104 of these sheets make the 52 mm long stator core of a servo motor, so we need 2.08 million a year.

The core sits in an aluminium shell with an 81.0 mm bore and must hold 10.5 Nm in it by grip alone, hot. Inside it turns a rotor of 52.0 mm diameter with eight magnet poles, which give about 1 T in the gap. At 3000 rpm the field alternates at 200 Hz.

The core carries twelve coils, each round its own tooth: 76 turns of 0.45 mm wire, laid by a needle that works from the bore. Two coils share a slot, with a 0.5 mm liner all round and a closing wedge. The core runs at about 115 °C.

At 200 Hz, 0.5 mm sheet of M400-50A keeps eddy losses acceptable without the price of thinner grades. This quantity means stamping. Bore and outline are cut in one stroke, so they are concentric and the air gap stays even at 0.5 mm under a 53 mm bore.

Each tooth gathers flux over 13.9 mm of the bore. At 7.5 mm wide it carries up to about 1.85 T, close to what the steel takes. The yoke gets half a tooth's flux and is 4.2 mm at its narrowest, behind the slots' corners.

That leaves about 74 mm² a slot for 24 mm² of copper, which a needle can lay. The slot's mouth is 2.4 mm wide for the needle, and the 0.8 mm corner radii suit the liner.

The outside is 81.1 mm, so the core is shrunk into the shell by 0.1 mm and needs no key.

The model, in FreeCAD:

```python
"""Stator sheet."""

import math

import FreeCAD as App
import Part
from FreeCAD import Vector

SHEET_T = 0.5
STACK_D = 81
STACK_SHRINK = 0.1
STATOR_BORE = 53
SLOTS, TOOTH_W, TOOTH_TIP, SLOT_FLOOR, SLOT_MOUTH, SLOT_R = 12, 7.5, 27.6, 36, 2.4, 0.8


def polar(radius, angle):
    return radius * math.cos(math.radians(angle)), radius * math.sin(math.radians(angle))


def turned_by(point, angle):
    (x, y), (c, s) = point, polar(1, angle)
    return x * c - y * s, x * s + y * c


def blends(corners):
    """For each corner (x, y, radius) of a closed outline: where its arc starts, its middle and its end."""
    for before, corner, after in zip(corners[-1:] + corners[:-1], corners, corners[1:] + corners[:1]):
        at, radius = Vector(*corner[:2]), corner[2]
        if not radius:
            yield at, at, at
            continue
        back, on = (Vector(*before[:2]) - at).normalize(), (Vector(*after[:2]) - at).normalize()
        half, inward = back.getAngle(on) / 2, (back + on).normalize()
        centre = at + inward * (radius / math.sin(half))
        yield at + back * (radius / math.tan(half)), centre - inward * radius, at + on * (radius / math.tan(half))


def shape(corners):
    """A face through corners (x, y, radius)."""
    arcs = list(blends(corners))
    edges = []
    for (start, middle, end), following in zip(arcs, arcs[1:] + arcs[:1]):
        if (end - start).Length > 0.0001:
            edges.append(Part.Arc(start, middle, end).toShape())
        if (following[0] - end).Length > 0.0001:
            edges.append(Part.LineSegment(end, following[0]).toShape())
    return Part.Face(Part.Wire(edges))


def slot_corners():
    """One side of a slot that lies along x: at its mouth, under the tooth's tip, and at its floor."""
    half = 180 / SLOTS
    under_tip = turned_by((TOOTH_TIP, -TOOTH_W / 2), half)
    slope = math.tan(math.radians(half))
    return [(under_tip[0] + (under_tip[1] - SLOT_MOUTH / 2) * slope, SLOT_MOUTH / 2), under_tip, (SLOT_FLOOR, under_tip[1] + (SLOT_FLOOR - under_tip[0]) * slope)]


def slot_outline():
    mouth, under_tip, floor = slot_corners()
    side = [(STATOR_BORE / 2 - 2, SLOT_MOUTH / 2, 0), (*mouth, 0.3), (*under_tip, SLOT_R), (*floor, SLOT_R)]
    return [(x, -y, radius) for x, y, radius in side] + side[::-1]


def lamination(outside):
    ring = Part.makeCylinder(outside / 2, SHEET_T).cut(Part.makeCylinder(STATOR_BORE / 2, SHEET_T))
    slot = shape(slot_outline()).extrude(Vector(0, 0, SHEET_T))
    slots = [slot.rotated(Vector(0, 0, 0), Vector(0, 0, 1), i * 360 / SLOTS) for i in range(SLOTS)]
    # a tooth, not a slot, lies along x
    return ring.cut(slots).rotated(Vector(0, 0, 0), Vector(0, 0, 1), 180 / SLOTS)


result = lamination(STACK_D + STACK_SHRINK)
Part.show(result)
```
